A closed circuit breaker's toggle hangs on this lever, which a pawl holds. Freed, the lever yields and the contacts open.

Latched positions as y/z in mm from the pivot, rearward and up:
- Pivot pin: 11.94 diameter, between sleeves 8.2 apart.
- Toggle: turns on an 8 mm pin at -11/-44. Its two links pass outside the lever, 8.4 apart, and stop against a 6 mm pin fixed in the lever at -1.3/-27.9.
- Pawl: pivot at -41/-16, hub 21 diameter. Its tooth, rounded to 3 radius, is centred at -25.4/9.2. The lever must drive it out against friction of up to 0.24.
- Tripped: the lever has turned 27.7°, pawl side up, or 2° more for an instant. It keeps the tooth lifted until it relatches.
- Return spring: hooked to a 3 mm pin at 4.7/15.3.
- Toggle thrust: an estimated 2.2 kN forward, 33 below the pivot; 6 kN at 85 kA.
- 15,000 operations; 3,000 levers yearly.

The lever must hold several kilonewtons on a small tooth, yet let go by itself. So the notch matters most. Its loaded flank pushes the tooth along a line 14° off the one to the pawl's pivot. As tan 14° = 0.25, the tooth slides out at the friction given.

Beyond the notch a rim of 28 mm radius runs on, to 45° from the latched tooth's centre. The tripped lever turns 27.7°, so the tooth stays on the rim, lifted, until the notch comes back.

The tooth slides off the flank under load at every trip. That asks for a hard skin on a tough core: 16MnCr5, case-hardened. The shape is flat, so it is laser-cut; the bores and the notch are ground after hardening, which distorts them. Left as cut, the flank would be ridged across the tooth's way, and half a degree of tilt would use up what it has in hand over the friction.

At 8 mm thick it has 0.1 on each side between the sleeves and 0.2 between the links. A shallow hollow in the toggle's arm passes the pawl's hub with 0.75 to spare, even 2° past the tripped position. The stop pin and the spring's pin are pressed in.

The model, in CadQuery:

```python
"""Trip lever. Drawn latched: the opening pawl's tooth lies in the notch of its rim, whose flank drives it out against a friction of up to 0.24."""

from math import acos, asin, atan2, cos, degrees, dist, radians, sin, sqrt
import cadquery as cq


def polar(centre, r, angle):
    return (centre[0] + r * cos(radians(angle)), centre[1] + r * sin(radians(angle)))


def heading(p, q):
    return degrees(atan2(q[1] - p[1], q[0] - p[0]))


def swung(p, centre, angle):
    return polar(centre, dist(centre, p), heading(centre, p) + angle)


def shifted(p, du, dv):
    return (p[0] + du, p[1] + dv)


def meet(p, r, q, s, side):
    """The point r from p and s from q, left (1) or right (-1) of the line from p to q."""
    d = dist(p, q)
    return polar(p, r, heading(p, q) + side * degrees(acos((r * r + d * d - s * s) / (2 * r * d))))


def swing(centre, p, q):
    return (heading(centre, q) - heading(centre, p) + 180) % 360 - 180


PIVOT_D = 12
LEVER_PIVOT = (30, 158)
POLE_SHAFT = (110, 238)
CRANK_R = 30
POLE_SWING = 45
CRANK_OPEN = polar(POLE_SHAFT, CRANK_R, -90)
CRANK_CLOSED = swung(CRANK_OPEN, POLE_SHAFT, POLE_SWING)
TRIP_PIVOT, TRIP_RIM, HANGER_LATCHED = (72, 238), 28, (61, 194)
SHORT_LINK, LONG_LINK, KNEE_R, LINK_R, KNEE_RUN = 30, 44.5, 7, 6.8, 4
KNEE_CLOSED = meet(HANGER_LATCHED, SHORT_LINK, CRANK_CLOSED, LONG_LINK, 1)  # 5 past centre
LEVER_EDGE = heading(LEVER_PIVOT, KNEE_CLOSED) - degrees(asin((KNEE_R + KNEE_RUN) / dist(LEVER_PIVOT, KNEE_CLOSED)))  # the drive lever, which closes the breaker, pushes the toggle's knee 1 past centre; the contact springs do the rest
_flat = swung(CRANK_OPEN, LEVER_PIVOT, -LEVER_EDGE)
KNEE = swung((_flat[0] - sqrt(LONG_LINK ** 2 - (_flat[1] - LEVER_PIVOT[1] - KNEE_R) ** 2), LEVER_PIVOT[1] + KNEE_R), LEVER_PIVOT, LEVER_EDGE)  # tripped: it lies on the drive lever
HANGER = meet(TRIP_PIVOT, dist(TRIP_PIVOT, HANGER_LATCHED), KNEE, SHORT_LINK, -1)
TRIP_RESET = swing(TRIP_PIVOT, HANGER, HANGER_LATCHED)
TOGGLE_STOP = swung(shifted(HANGER_LATCHED, 16, LINK_R + 3), HANGER_LATCHED, heading(HANGER_LATCHED, KNEE_CLOSED))
PAWL_PIVOT, TOOTH_R, NOTCH_AT = (31, 222), 3, 160
TOOTH = polar(TRIP_PIVOT, TRIP_RIM - 1, NOTCH_AT)
POST_D = 3
TRIP_POST_LATCHED = polar(TRIP_PIVOT, 16, 73)
SNUG = 0.02
POST_HOLE = POST_D - SNUG
THICKNESS = 8

side = cq.Workplane("YZ", origin=(-THICKNESS / 2, 0, 0))


def disc(place, d):
    return side.moveTo(*place).circle(d / 2).extrude(THICKNESS)


def arm(p, r, q, t):
    """Two round eyes, of radius r at p and t at q, joined by tangents."""
    way, flank = heading(p, q), degrees(acos((r - t) / dist(p, q)))
    return (
        side.moveTo(*polar(p, r, way + flank))
        .threePointArc(polar(p, r, way + 180), polar(p, r, way - flank))
        .lineTo(*polar(q, t, way - flank))
        .threePointArc(polar(q, t, way), polar(q, t, way + flank))
        .close()
        .extrude(THICKNESS)
    )


def edge_at(place):
    """Selects the edge across the plate nearest to the place."""
    return cq.selectors.NearestToPointSelector((0, *place))


rim = (
    side.moveTo(*TRIP_PIVOT)
    .lineTo(*polar(TRIP_PIVOT, TRIP_RIM, NOTCH_AT - 25))
    .threePointArc(polar(TRIP_PIVOT, TRIP_RIM, NOTCH_AT + 10), polar(TRIP_PIVOT, TRIP_RIM, NOTCH_AT + 45))
    .close()
    .extrude(THICKNESS)
)
arms = (
    arm(TRIP_POST_LATCHED, 5, TRIP_PIVOT, 12)
    .union(arm(TRIP_PIVOT, 12, HANGER_LATCHED, 8))
    .union(arm(TRIP_PIVOT, 9, TOGGLE_STOP, 7))
)
notch = arm(TOOTH, TOOTH_R + 0.02, polar(TRIP_PIVOT, TRIP_RIM + 6, NOTCH_AT - 1.5), TOOTH_R + 1.2)
hollow = disc(swung(PAWL_PIVOT, TRIP_PIVOT, TRIP_RESET + 2), 22.5)  # passes the pawl's hub even 2 degrees past the tripped position
holes = [(TRIP_PIVOT, PIVOT_D), (HANGER_LATCHED, 8.1), (TOGGLE_STOP, 6 - SNUG), (TRIP_POST_LATCHED, POST_HOLE)]

# the inside corners: both ends of the rim, and below the toggle stop's eye
corners = (
    edge_at(polar(TRIP_PIVOT, 12, NOTCH_AT - 25))
    + edge_at(polar(TRIP_PIVOT, 14.5, NOTCH_AT + 45))
    + edge_at(polar(TOGGLE_STOP, 7, -73))
)
body = arms.union(rim).edges(corners).fillet(2).cut(notch).cut(hollow)
for at, d in holes:
    body = body.cut(disc(at, d))

result = body.translate((0, -TRIP_PIVOT[0], -TRIP_PIVOT[1]))
```
